Three range sensors watch the ground around a robot, two at its front corners and one behind. Each needs a holder, the same in all places; that makes 9,000 a year.

Datum: the panel's top surface, directly under the middle of the sensor's back face.

- The sensor's back face has its middle 26 mm up and faces 30 degrees below level. It lies 374 mm above the ground, so an error of one degree shifts the measured spot by about 26 mm.
- The sensor is 28 mm wide, 18 mm high and weighs 6 g. Its back has two M3 threads 20 mm apart, with a socket of about 10 × 6 mm between them that must stay reachable.
- The panel is 2.5 mm thick, with two 3.4 mm holes 20 mm apart, 28 mm behind the datum. Screws can come only from below.
- Nothing may stand in front of the sensor.

The sensor weighs almost nothing; what counts is its angle. One bend in 2 mm aluminium sheet sets that, and the blank is laser cut, so all holes keep their places.

The foot runs backward from the bend and the leg leans forward by 30 degrees, so a sensor screwed flat to it looks 30 degrees down. With the foot behind, nothing reaches into the beam. The strip is 32 mm wide, a little more than the sensor, and the bend's inner radius equals the sheet's thickness.

Two 3.4 mm holes, 20 mm apart, take the sensor's screws from behind. Between them an 11 × 8 mm opening lets its socket through, so the lead plugs in from the back.

Since the panel's screws come from below, the foot has two 4.2 mm holes for M3 clinch nuts. They lie well clear of the bend, where the sheet is flat enough to press them in.

The part in build123d (millimetres):

```python
"""Range bracket."""

import math
from build123d import *

SHEET_T = 2
SENSOR_DIP = 30  # the range sensors look down at the ground, for low obstacles and for stair edges
RANGE_H = 26
RANGE_FOOT = 28
CLEAR = {3: 3.4, 4: 4.5, 5: 5.5, 6: 6.6, 10: 10.5}
CLINCH = {3: (4.2, 6.3, 1.5), 4: (5.4, 7.9, 2), 5: (6.4, 8.7, 2)}  # hole, body, height
UP = (0, 0, 1)
BACK = (0, 1, 0)
CUT = Mode.SUBTRACT


def tan(degrees):
    return math.tan(math.radians(degrees))


def facing(point, way, x_way=None):
    """A place whose z axis looks along way."""
    return Location(Plane(point, x_dir=x_way, z_dir=way))


def rounds(points, way, d, length, mode=Mode.ADD, taper=0):
    """A boss or a hole from each point; taper narrows it along its way."""
    planes = [Plane(point, z_dir=way) for point in points]
    add([Solid.make_cone(d / 2, d / 2 - length * tan(taper), length, plane) if taper else Solid.make_cylinder(d / 2, length, plane) for plane in planes], mode=mode)


def slab(size, radius, zs, about=(0, 0), plane=Plane.XY, mode=Mode.ADD, taper=0):
    """A prism with round corners between two heights over a plane; taper narrows it toward the second."""
    with BuildSketch(plane.offset(zs[0])) as outline:
        with Locations(about):
            RectangleRounded(*size, radius)
    extrude(outline.sketch, amount=zs[1] - zs[0], taper=taper, mode=mode)


def folded(plane, line, thickness, width):
    """A strip of sheet along a centre line, with an inner bend radius of one thickness."""
    points = [Vector(p) for p in line]
    normals = [(b - a).normalized().rotate(Axis.Z, 90) for a, b in zip(points, points[1:])]
    pairs = list(zip(normals[:1] + normals, normals + normals[-1:]))
    sides = {s: [p + (a + b) * (s * thickness / 2 / (1 + a.dot(b))) for p, (a, b) in zip(points, pairs)] for s in (-1, 1)}
    with BuildSketch(plane) as strip:
        Polygon(*sides[-1], *sides[1][::-1], align=None)
        for side, edge in sides.items():
            for corner, (a, b) in list(zip(edge, pairs))[1:-1]:
                inner = side * a.cross(b).Z > 0
                fillet(strip.vertices().sort_by_distance(corner)[0], thickness if inner else 2 * thickness)
    extrude(strip.sketch, amount=width / 2, both=True)


SENSOR_PITCH = 20
SENSOR_HOLES = [(-SENSOR_PITCH / 2, 0), (SENSOR_PITCH / 2, 0)]
RANGE_FEET = [(x, RANGE_FOOT) for x, _ in SENSOR_HOLES]
RANGE_SEAT = Location((0, 0, RANGE_H), (SENSOR_DIP, 0, 0))


def leaning_bracket(seat, heel, width, pitch):
    """A foot that runs back to heel, and a leg that leans forward behind a sensor's seat."""
    top, foot = (seat * Pos(0, SHEET_T / 2, 9)).position, SHEET_T / 2
    folded(Plane.YZ, [(heel, foot), (top.Y + (top.Z - foot) * tan(SENSOR_DIP), foot), (top.Y, top.Z)], SHEET_T, width)
    with Locations(*[seat * facing((side * pitch / 2, 0, 0), BACK) for side in (-1, 1)]):
        Cylinder(CLEAR[3] / 2, 3 * SHEET_T, mode=CUT)


with BuildPart() as bracket:
    leaning_bracket(RANGE_SEAT, RANGE_FOOT + 6, 32, SENSOR_PITCH)
    slab((11, 8), 1, (-2 * SHEET_T, SHEET_T), plane=Plane(RANGE_SEAT * Rot(90, 0, 0)), mode=CUT)  # the sensor's plug passes here
    rounds([(x, y, 0) for x, y in RANGE_FEET], UP, CLINCH[3][0], SHEET_T, CUT)

result = bracket.part
```
